A robot's balancer hangs on two pins whose round heads, 118.12 mm in diameter and 16 mm high, stand on a flat machined face, 122 mm across and 2 mm proud of the bracket, with four screw heads lying flush in each. We want a cover for each head that keeps dust and splashing water out of the screw recesses, leaves no edge for a hand or hose to catch on, holds without fastenings of its own, and can be prised off when the bearing behind is changed. It carries no load; yearly need is 400.

With no screws allowed, the cap has to grip the head itself. I turn it from 6061-T6 bar, which is springy enough for a press fit, does not rust and takes paint.

The pocket is 118 mm in diameter, 0.12 mm under the head. That stretches the rim by 0.1%, or about 70 MPa, far below the alloy's yield, so the cap can come off and go back on. The pocket is 16.5 mm deep, 0.5 mm more than the head is high. At an equal 16 mm the roof might land before the rim: with 0.2 mm of tolerance on each, the rim could stop up to 0.4 mm short of the machined face. With the extra depth the rim lands first and closes the joint.

The pocket also needs a way out for its air. The stretched rim presses on the head with about 4 MPa and so grips with about 4 kN; in a plain pocket, 2.5 mm before the cap is home, the air shut in would be nearly 4 bar above the outside and push back as hard. So a 6 mm end mill, plunged beside the pocket wall, cuts a groove in it from mouth to floor, 3 mm wide and 0.4 mm deep. That is less than the 0.5 mm chamfer at the mouth, so the rim shuts the groove on landing.

The outside is 125 mm, which leaves a 3.5 mm rim, and the roof is 2.5 mm. The rim hangs 1.5 mm over the edge of the machined face: too little to catch a hand or hose, but enough for two flat levers to prise the cap off. The outer edges have a 0.5 mm chamfer, and the face is plain so that water runs off.

The part in CadQuery (millimetres):

```python
"""Trunnion cap."""

import cadquery as cq

LEAD_IN = 0.5

CAP_D, CAP_LENGTH = 125, 19
POCKET_D, POCKET_DEEP = 118, 16.5  # the pocket is deeper than the head is high, so that the rim lands first
VENT_D, VENT_DEEP = 6, 0.4  # an end mill, and how far it cuts into the pocket's wall: less than the chamfer at the mouth, so that the rim shuts the groove

half_section = [
    (CAP_D / 2 - LEAD_IN, 0),
    (CAP_D / 2, LEAD_IN),
    (CAP_D / 2, CAP_LENGTH - LEAD_IN),
    (CAP_D / 2 - LEAD_IN, CAP_LENGTH),
    (0, CAP_LENGTH),
    (0, POCKET_DEEP),
    (POCKET_D / 2, POCKET_DEEP),
    (POCKET_D / 2, LEAD_IN),
    (POCKET_D / 2 + LEAD_IN, 0),
]
piece = cq.Workplane("XZ").polyline(half_section).close().revolve(360, (0, 0), (0, 1))

# lets the air out as the cap is pressed on
vent = (
    cq.Workplane("XY")
    .center(0, POCKET_D / 2 + VENT_DEEP - VENT_D / 2)
    .circle(VENT_D / 2)
    .extrude(POCKET_DEEP)
)

result = piece.cut(vent)
```
